- One at each end of a servo motor's rotor core, giving metal that can be drilled away to balance the rotor.
- Shaft seat: 22.03 mm, steel. At the front end a shaft collar stands 3 mm from the core.
- Core: magnets out to 43.4 mm diameter under a 44 mm bandage; they must not be short-circuited magnetically at their ends.
- The stator's bore around it is 45 mm.
- 6000 rpm, warming by up to 100 K; it may not come loose.
- Correction to allow for: about 10 g·mm at each end.
- 6,000 a year, the same piece for both ends.

Steel would lead the magnets' flux round their ends, and aluminium gives little mass per hole. Brass is non-magnetic, heavy and quick to turn and drill.

The disc is 3 mm thick to fill the gap at the shaft's collar. At 42 mm across it lies inside the 44 mm bandage, 1.5 mm clear of the stator, and covers most of the magnets' end faces. A 4 mm hole, 2 mm deep at radius 18, removes 0.21 g, or 3.8 g·mm. Three of them give the correction asked for, and each rotor gets its own. They are sunk with a flat-ended cutter: the point of a common 118° drill would reach 1.2 mm deeper, to 3.2 mm, and come through into the core.

Brass grows more than the steel shaft: 22 × 9e-6 × 100 = 0.02 mm when hot. The bore is therefore 21.98 mm, which presses on with 0.05 mm and keeps 0.03 mm at temperature. Both faces are alike, so the plate can't be fitted the wrong way round.

CAD program (build123d, mm):

```python
"""Balancing plate."""

from build123d import *

EDGE = 0.3
CORE_BORE = 22
PLATE_D, PLATE_T, PLATE_HOLE = 42, 3, CORE_BORE - 0.02  # brass grows more than the shaft
PLATE_OUTSIDE = [(PLATE_D - 2 * EDGE, 0), (PLATE_D, EDGE), (PLATE_D, PLATE_T - EDGE), (PLATE_D - 2 * EDGE, PLATE_T)]
PLATE_BORE = [(CORE_BORE + 2 * EDGE, 0), (PLATE_HOLE, EDGE), (PLATE_HOLE, PLATE_T - EDGE), (CORE_BORE + 2 * EDGE, PLATE_T)]


def outline(points, plane=Plane.XY):
    """A sketch through (x, y) or (x, y, corner radius)."""
    with BuildSketch(plane) as sketch:
        with BuildLine():
            Polyline(*[p[:2] for p in points], close=True)
        make_face()
        for x, y, radius in [p for p in points if len(p) == 3]:
            fillet(sketch.vertices().sort_by_distance((x, y, 0))[0], radius)
    return sketch.sketch


def section(outside, bore=None):
    """The half section between two contours, or between one and the axis."""
    bore = bore or [(0, z) for d, z, *_ in (outside[0], outside[-1]) if d]
    return outline([(d / 2, *rest) for d, *rest in outside + bore[::-1]], Plane.XZ)


with BuildPart() as plate:
    revolve(section(PLATE_OUTSIDE, PLATE_BORE), Axis.Z)

result = plate.part
```
